Please design the piece that joins a plywood deck to the two posts on one side of a robot's tower. There are two sides, so two pieces this year.

The datum is on the posts' outer faces, midway between them, at the deck's underside. The posts are 13 mm wide, centred 37 mm either way, and end at the deck. Each has a blind 4 mm hole, 6.3 mm deep, centred 5 mm below the deck. The deck reaches 10 mm outside the posts. Lengthwise it runs from 45.5 mm behind the datum to 34.5 mm in front of it, so it covers only 4 mm of the front post. It has one blind 2.05 mm hole in its underside, 2 mm deep, 5 mm out from the datum, which must place it. The robot gets lifted by what stands on the deck, with 17 N up on each side.

The posts end level with the deck's underside, the front one mostly clear of it, and end grain glues poorly. A strip along their outer faces gives the deck long grain to sit on. I take 10 x 10 mm pine: it fills the deck's overhang exactly, and its middle falls on the posts' holes. At 88 mm it covers both posts, 87 mm over their outer faces.

Lifting puts 17 N on two laps of 130 mm² each, or 0.07 MPa. Each lap has a 4 x 12 dowel in a hole 6.3 mm deep.

A 2.05 mm hole, 6.3 mm deep, in the middle of the top takes a 2 x 8 steel pin that stands 2 mm proud and finds the deck's hole. The strip is sawn and drilled in a jig. All holes are symmetrical about the middle, so a half turn fits it to the other side.

The part in CadQuery (millimetres):

```python
"""Deck cleat. The origin is its middle, 5 mm out from the datum and 5 mm below it; +X points to the posts, Z up."""

import math
import cadquery as cq

BATTEN, STRIP = 13, 10  # planed pine
DOWEL_D = 4
DOWEL_L = 12
PEG_L = 8
PEG_HOLE = 2.05
PEG_SUNK = 2
POINT = 118  # drill point
CROSS_YS = (62.5, 162.5)
TOWER_YS = (CROSS_YS[0] + BATTEN, CROSS_YS[1] - BATTEN)
CLEAT_L, CLEAT_Y = 88, sum(TOWER_YS) / 2


def drill(d, depth):
    """A blind hole, with the drill's point, sunk down from the origin."""
    point = d / 2 / math.tan(math.radians(POINT / 2))
    return (
        cq.Workplane("XZ")
        .polyline([(0, 0), (d / 2, 0), (d / 2, -depth), (0, -depth - point)])
        .close()
        .revolve(360, (0, 0), (0, 1))
    )


dowel_hole = drill(DOWEL_D, DOWEL_L / 2 + 0.3).rotate((0, 0, 0), (0, 1, 0), 90)
peg_hole = drill(PEG_HOLE, PEG_L - PEG_SUNK + 0.3)

result = cq.Workplane("XY").box(STRIP, CLEAT_L, STRIP)
for y in TOWER_YS:
    result = result.cut(dowel_hole.translate((STRIP / 2, y - CLEAT_Y, 0)))
result = result.cut(peg_hole.translate((0, 0, STRIP / 2)))
```
